The rear end shield of a spindle motor carries bearing, encoder, terminal box and air cowl; 3,000 a year. Datum: stator end face, z rearward, y up, x right from behind; mm.

- Stator: bore ⌀216 × 6; M10 bolts at (106, 60) and quarter turns, heads seated at z 11.
- Bearing 6209 from z 50, 1.1 kN; its outer ring slides, with a 4 mm spring behind.
- Coil end ⌀197 to z 37.
- Encoder plate 70 × 22 at z 81, M4 at (±29, 37); it needs a dry, closable space to z 112.
- Box above y 137: M6 at x ±39, z 12 and 102; lead bush ⌀44.6 × 10 at z 57; cable at z 90; gland M12 at x 20, z 95; earth M6 at x 16, z 24.
- Cowl: inside 127.4 from the axis left, right and below at z 13, 1° taper, M10 screws there; the two threads at the sides also take hoist rings, to lift the motor of 143 kg. Air passes forward between.

So many things meet here that one casting is the natural answer: iron, sand-cast with 1° draft, relieved, then turned and milled. The register and the bearing housing both open towards the stator, so they can be turned in one chucking. The housing is 85.02 mm, which lets the outer ring slide, and its floor leaves the spring 4 mm.

Behind the bearing a well of 120 mm diameter just takes the encoder plate. A step 2 mm deep round its mouth holds a squeezed gasket, and four M4 threads on a 140 mm circle take a cover.

The terminal box stands on a shelf 98 to 102 mm wide, milled flat at 137 mm above the axis. A stem carries the leads up through a 40 mm hole with a 44 mm seat for the bush. Three ribs, 22 to 24 mm wide, reach out to the cowl and are milled to its taper. Ears close the cowl's corners, so that the air goes to the stator's sides.

The model, in CadQuery:

```python
"""Rear shield. z = 0 is the stator's end face; STATOR_END and the other stations count rearward from the motor's flange."""

import math
import cadquery as cq

HALF = 125  # half the width of flange and stator
DRAFT = 1
SLOPE = math.tan(math.radians(DRAFT))
STOCK = 2.5  # machining stock on the iron castings
PITCH = {2.5: 0.45, 3: 0.5, 4: 0.7, 5: 0.8, 6: 1, 8: 1.25, 10: 1.5, 12: 1.75, 16: 2}
COWL_Y = 333
STATOR_END = 355
REAR_BEARING_Y = 405
WELL_Y = 436
ENCODER_Y = 440
SHIELD_END = 469
REAR_BEARING = (45, 85, 19, 57.8)
SPRING_H = 4
BARREL_R, ROOM_R, REGISTER_D, REGISTER, REGISTER_PLAY = 114, 105, 216, 6, 0.02
BOSS_R = 15
TIE_AT = (106, 60)
TIE_HOLE = 11
TIE_SINK_D = 17
TIE_SEAT_Y = 366
REAR_WALL_Y, REAR_HUB_R, REAR_LEAD_IN, WELL_R, WELL_WALL, EAR_T = 425, 54, 2, 60, 15, 9
SHELF_W, SHELF_TOP, SHELF_T, STEM_W, RIB_W = 102, 137, 15, 56, 24
LEAD_HOLE, LEAD_HOLE_Y, LEAD_DEPTH, CABLE_HOLE, GLAND_AT = 40, 412, 40, 12, (-20, 450)
BUSH_D = 44
BUSH_T = 10
BOX_SCREW_X, BOX_SCREW_YS = 39, (367, 457)
BOX_SCREWS = [(s * BOX_SCREW_X, y) for s in (-1, 1) for y in BOX_SCREW_YS]
WELL_SEAL_R, WELL_CIRCLE, WELL_THREAD = 65, 140, (4, 7.5, 9)
DUCT_FINS, DUCT_FIN_T = range(20, 84, 7), 2
ARM = DUCT_FINS[-1] + DUCT_FIN_T / 2  # half the width of the stator under a panel
COWL_HALF = 128
COWL_CORNER = 106
COWL_SCREW_Y = 368
COWL_THREAD, COWL_RIB_L = (10, 16, 18.5), 52  # the two at the sides also take M10 swivel hoist rings
GASKET_GAP = 2
FRAME_EARTH = (-16, 379)
EARTH_THREAD = (6, 17, 19)
ENCODER_T = 10
SENSOR_SCREWS = (58, 37)
SENSOR_THREAD = (4, 7.5, 9)


def revolved(*points):
    """A solid of revolution about z, from (radius, z) corners; a third number rounds the corner."""
    section = cq.Face.makeFromWires(cq.Wire.makePolygon([cq.Vector(r, 0, z) for r, z, *_ in points], close=True))
    for r, z, radius in (p for p in points if len(p) == 3):
        corner = min(section.Vertices(), key=lambda v: math.hypot(v.X - r, v.Z - z))
        section = section.fillet2D(radius, [corner])
    return cq.Solid.revolve(section, 360, cq.Vector(0, 0, 0), cq.Vector(0, 0, 1))


def tapped(d, thread, drilled):
    """A blind tapped hole that goes down from z = 0."""
    core = round(d - PITCH[d], 1) / 2
    return revolved((0, 0), (d / 2, 0), (d / 2, -thread), (core, -thread), (core, -drilled), (0, -drilled - 0.6 * core))


def bolt_places(first):
    x, y = first
    return [(x, y), (-y, x), (-x, -y), (y, -x)]


def turned(angle):
    return cq.Location((0, 0, 0), (0, 0, 1), angle)


def cowl_screw_places(station):
    """On the cowl's inside, for a piece whose z = 0 lies at that station."""
    seat = COWL_HALF - (COWL_SCREW_Y - COWL_Y) * SLOPE
    return [turned(90 * k) * cq.Location((seat, 0, COWL_SCREW_Y - station), (0, 1, 0), 90 - DRAFT) for k in (0, 2, 3)]


def octagon(half, corner, radius):
    return (
        cq.Sketch()
        .rect(2 * half, 2 * half)
        .vertices()
        .chamfer(half - corner)
        .reset()
        .vertices()
        .fillet(radius)
        .reset()
    )


def barrel_outline(boss_at, z):
    """The end shields' barrel with its four bolt bosses."""
    barrel, rounding = BARREL_R + 1, 4
    reach, first = math.hypot(*boss_at), math.atan2(boss_at[1], boss_at[0])
    # half the angle between the centres of the two roundings beside a boss
    spread = math.acos((reach**2 + (barrel + rounding) ** 2 - (BOSS_R + rounding) ** 2) / (2 * reach * (barrel + rounding)))

    def polar(r, angle):
        return r * math.cos(angle), r * math.sin(angle)

    def foot(angle, side):
        """Where a rounding runs into its boss."""
        boss, centre = polar(reach, angle), polar(barrel + rounding, angle + side * spread)
        return tuple((rounding * b + BOSS_R * c) / (BOSS_R + rounding) for b, c in zip(boss, centre))

    outline = cq.Workplane("XY", origin=(0, 0, z)).moveTo(*polar(barrel, first - math.pi / 2 + spread))
    for k in range(4):
        angle = first + k * math.pi / 2
        outline = (
            outline.threePointArc(polar(barrel, angle - math.pi / 4), polar(barrel, angle - spread))
            .tangentArcPoint(foot(angle, -1), relative=False)
            .threePointArc(polar(reach + BOSS_R, angle), foot(angle, 1))
            .tangentArcPoint(polar(barrel, angle + spread), relative=False)
        )
    return outline.close()


def rib(turn, inner, outer, width, start, z):
    """A drafted block with rounded corners, from one radius to another."""
    return (
        cq.Workplane("XY", origin=((inner + outer) / 2, 0, start))
        .placeSketch(cq.Sketch().rect(outer - inner, width).vertices().fillet(3))
        .extrude(z - start, taper=DRAFT)
        .rotate((0, 0, 0), (0, 0, 1), turn)
    )


def rear_room():
    """The cored room for the coil ends, round the bearing's hub."""
    start, wall, hub = -REGISTER - STOCK, REAR_WALL_Y - STATOR_END, REAR_BEARING_Y - REAR_LEAD_IN - STATOR_END
    bore, floor = REAR_BEARING[1] / 2 - STOCK, hub + REAR_LEAD_IN + REAR_BEARING[2] + SPRING_H - STOCK - 1
    return revolved((0, start), (ROOM_R, start), (ROOM_R - 2.5, wall, 6), (REAR_HUB_R, wall, 4), (REAR_HUB_R - 0.5, hub, 2),
                    (bore, hub), (bore - 0.7, floor, 3), (0, floor))


def rear_shield_casting():
    """As cast. z = 0 is the face on the stator. Air passes between barrel, ears and shelf."""
    start, back, end = -REGISTER - STOCK, WELL_Y + 1 - STATOR_END, SHIELD_END - STATOR_END + STOCK
    shield = barrel_outline(TIE_AT, start).extrude(back - start, taper=DRAFT)

    # the ears shut the cowl's corners
    gap = 2 * ARM - 2 * DUCT_FIN_T
    ears = (
        octagon(COWL_HALF - 1.5, COWL_CORNER - 3, 4)
        .rect(3 * HALF, gap, mode="s")
        .rect(gap, 3 * HALF, mode="s")
    )
    shield = shield.union(
        cq.Workplane("XY", origin=(0, 0, start)).placeSketch(ears).extrude(EAR_T - start, taper=DRAFT)
    )
    for turn in (45, 135, 225, 315):
        shield = shield.union(rib(turn, BARREL_R + 4 - 15, BARREL_R + 4 + 15, 18, start, EAR_T))

    top = SHELF_TOP + STOCK + (end - start) * SLOPE
    on_barrel = (95, BARREL_R + 2, back + 0.5)  # radii and height between which the joint's edges lie
    under_shelf = (SHELF_TOP - SHELF_T - 1, SHELF_TOP - SHELF_T + 4, end - 1)
    for turn, inner, outer, width, z, joint in (
        *[(a, 100, COWL_HALF + STOCK, RIB_W, COWL_RIB_L, on_barrel) for a in (0, 180, 270)],
        (90, 96, HALF + 8, STEM_W, back + 3, on_barrel),
        (90, WELL_R, HALF + 8, RIB_W, end, None),
        (90, SHELF_TOP - SHELF_T, top, SHELF_W, end, under_shelf),
    ):
        shield = shield.union(rib(turn, inner, outer, width, start, z))
        if joint:
            near, far, height = joint
            side = min(width, STEM_W) / 2 + 2
            corners = [
                (turned(turn) * cq.Location(p)).toTuple()[0] for p in ((near, -side, 0), (far, side, height))
            ]
            shield = shield.edges(cq.selectors.BoxSelector(*corners)).fillet(2)

    return (
        shield.union(revolved((0, back), (WELL_R + WELL_WALL + 5, back), (WELL_R + WELL_WALL, back + 0.5, 3),
                              (WELL_R + WELL_WALL - 0.6, end), (0, end)))
        .cut(revolved((0, end), (WELL_R - STOCK + 1, end), (WELL_R - STOCK, back - 1 + STOCK, 3), (0, back - 1 + STOCK)))
        .cut(rear_room())
    )


def on_shelf(x, y):
    """A place on the shelf, in the part's x and z, from x to the left as seen from behind and a station y."""
    return -x, y - STATOR_END


hub, floor, end = REAR_BEARING_Y - STATOR_END, WELL_Y - STATOR_END, SHIELD_END - STATOR_END
seat, register_r, housing_r, gap_r = hub + REAR_BEARING[2] + SPRING_H, (REGISTER_D - REGISTER_PLAY) / 2, REAR_BEARING[1] / 2 + 0.01, REAR_BEARING[0] / 2 + 0.5

shield = rear_shield_casting().intersect(
    revolved((housing_r, hub), (housing_r + REAR_LEAD_IN, hub - REAR_LEAD_IN), (housing_r + REAR_LEAD_IN, 0.5 - REGISTER),
             (register_r - 0.5, 0.5 - REGISTER), (register_r, 1 - REGISTER), (register_r, 0), (2 * HALF, 0), (2 * HALF, end),
             (WELL_R, end), (WELL_R, floor), (gap_r, floor), (gap_r, seat), (housing_r, seat))
)
shield = shield.cut(
    cq.Workplane("XY").box(2 * HALF, 20, 4 * end, centered=(True, False, True)).translate((0, SHELF_TOP, 0))
)

ties = cq.Workplane("XY", origin=(0, 0, TIE_SEAT_Y - STATOR_END)).pushPoints(bolt_places(TIE_AT))
shield = shield.cut(ties.circle(TIE_HOLE / 2).extrude(-end)).cut(ties.circle(TIE_SINK_D / 2).extrude(end))

for angle in (45, 135, 225, 315):
    shield = shield.cut(tapped(*WELL_THREAD).moved(turned(angle) * cq.Location((WELL_CIRCLE / 2, 0, end))))
for s in (-1, 1):
    shield = shield.cut(tapped(*SENSOR_THREAD).moved(cq.Location((s * SENSOR_SCREWS[0] / 2, SENSOR_SCREWS[1], floor))))
shield = shield.cut(cq.Workplane("XY", origin=(0, 0, end)).circle(WELL_SEAL_R).extrude(-GASKET_GAP))

# the ribs are milled to the cowl's taper
milled = cq.Workplane("XY").box(2 * COWL_RIB_L, 2 * RIB_W, 2 * STOCK, centered=(True, True, False)).val()
for place in cowl_screw_places(STATOR_END):
    shield = shield.cut(milled.moved(place)).cut(tapped(*COWL_THREAD).moved(place))

earth_x, earth_z = on_shelf(*FRAME_EARTH)
shield = shield.cut(tapped(*EARTH_THREAD).moved(cq.Location((earth_x, SHELF_TOP, earth_z), (1, 0, 0), -90)))

for places, d, depth in (([(0, LEAD_HOLE_Y)], LEAD_HOLE, LEAD_DEPTH), ([(0, LEAD_HOLE_Y)], BUSH_D, BUSH_T),
                         ([(0, ENCODER_Y + ENCODER_T / 2)], CABLE_HOLE, SHELF_TOP - WELL_R + 2),
                         ([GLAND_AT], 12, SHELF_T + 2), (BOX_SCREWS, 6, SHELF_T + 2)):
    shield = shield.cut(
        cq.Workplane("XZ", origin=(0, SHELF_TOP, 0))
        .pushPoints([on_shelf(*at) for at in places])
        .circle(d / 2)
        .extrude(depth)
    )

result = shield
```
